This is the shelf for the power electronics under a six-boom drone's hub. Datum is the hub's centre; the booms lie at 30°, 90° and so on, every 60°.

It is held at (±82, ±30) mm between 6 mm hexagon posts, joined through it by M3 studs. What hangs below pulls on the studs, not on the shelf. A round power board, 92 mm across with three tabs, is bolted on top with M3: at 40 mm radius on 60°, 120°, 240° and 300°, and at 70 mm radius on 60°, 240° and 300°. Six speed controllers, 40 × 22 mm and 28 g each, are taped on under the booms, centred at 70 mm radius. At x = ±85, two 5.5 mm leads pass outward at y = ±6 and must be tied down with a 3 × 1 mm cable tie.

Dry outdoor use, rotor vibration, 20 a year.

The shelf carries only light units, as the heavy load passes through the studs. So 1.5 mm 6061 sheet is enough, laser-cut flat and anodised.

The outline is a twelve-sided shape with rounded corners, 188 mm across the sides that lie under the booms. A controller ends at 90 mm radius, 4 mm inside the rim.

Eleven 3.4 mm holes take the studs and board bolts. Three windows lighten the gaps between booms at 0°, 120° and 180°. The other three gaps stay solid, because a window there would swallow the tab's bolt at 70 mm radius. The centre has a 40 mm hole.

Each pair of leads has two slots of 4 × 2 mm. Their inner edges are 17.5 mm apart, the width over both leads, so the tie pulls straight down on them.

The model, in FreeCAD:

```python
"""Deck."""

import math
import FreeCAD as App
import Part
from FreeCAD import Vector

BOOM_ANGLES = (30, 90, 150, 210, 270, 330)
THIN = 1.5
M3_HOLE = 3.4
CLAMP_BOLT = 15  # each side of the boom
ROOT_CLAMPS = (50, 86)
HUB_R = 94
HUB_LOBE = 22
HUB_WINDOW = ((60, -9, 4), (80, -17, 4), (80, 17, 4), (60, 9, 4))
POSTS = ((30, -1), (150, 1), (210, -1), (330, 1))  # each post's boom angle, and the side of that boom on which it stands
DECK_HOLE = 40
PACK_LEAD_D = 5.5
GRIP_X = 85
GRIP_SLOT = (4, 2)
POWER_SCREW_R = 40
DIAGONALS = (60, 120, 240, 300)
PACK_PAD = (2.8, 6)
POWER_SOCKETS = {"controller": 240, "gimbal": 60, "video": 300}  # each on a tab of the board, facing out at the hub's rim between two booms
TAB_SCREW_R = 70


def polar(radius, angle, across=0):
    a = math.radians(angle)
    return radius * math.cos(a) - across * math.sin(a), radius * math.sin(a) + across * math.cos(a)


def rounded(corners):
    """A polygon of (x, y, corner radius)."""
    points = [Vector(x, y, 0) for x, y, _ in corners]
    arcs = []
    for i, (x, y, radius) in enumerate(corners):
        p = points[i]
        back = (points[i - 1] - p).normalize()
        ahead = (points[(i + 1) % len(points)] - p).normalize()
        half = back.getAngle(ahead) / 2
        inward = (back + ahead).normalize()
        setback = radius / math.tan(half)
        middle = p + inward * (radius / math.sin(half) - radius)
        arcs.append((p + back * setback, middle, p + ahead * setback))
    edges = []
    for i, arc in enumerate(arcs):
        edges.append(Part.LineSegment(arcs[i - 1][2], arc[0]).toShape())
        edges.append(Part.Arc(*arc).toShape())
    return Part.Face(Part.Wire(edges))


def hub_outline():
    return rounded([(*polar(HUB_R, angle, side * HUB_LOBE), 8) for angle in BOOM_ANGLES for side in (-1, 1)])


POST_PLACES = [polar(ROOT_CLAMPS[1], angle, side * CLAMP_BOLT) for angle, side in POSTS]
POWER_SCREWS = [polar(POWER_SCREW_R, angle) for angle in DIAGONALS] + [polar(TAB_SCREW_R, angle) for angle in POWER_SOCKETS.values()]

deck = hub_outline().extrude(Vector(0, 0, THIN))
cuts = [Part.makeCylinder(DECK_HOLE / 2, THIN)]

grip_y = (2 * PACK_PAD[1] + PACK_LEAD_D + GRIP_SLOT[1]) / 2
for x in (-GRIP_X, GRIP_X):
    for y in (-grip_y, grip_y):
        cuts.append(Part.makeBox(*GRIP_SLOT, THIN, Vector(x - GRIP_SLOT[0] / 2, y - GRIP_SLOT[1] / 2, 0)))

window = rounded(HUB_WINDOW).extrude(Vector(0, 0, THIN))
for angle in BOOM_ANGLES:
    if angle + 30 not in POWER_SOCKETS.values():
        cuts.append(window.rotated(Vector(0, 0, 0), Vector(0, 0, 1), angle + 30))

for x, y in POST_PLACES + POWER_SCREWS:
    cuts.append(Part.makeCylinder(M3_HOLE / 2, THIN, Vector(x, y, 0)))

result = deck.cut(cuts)
Part.show(result)
```
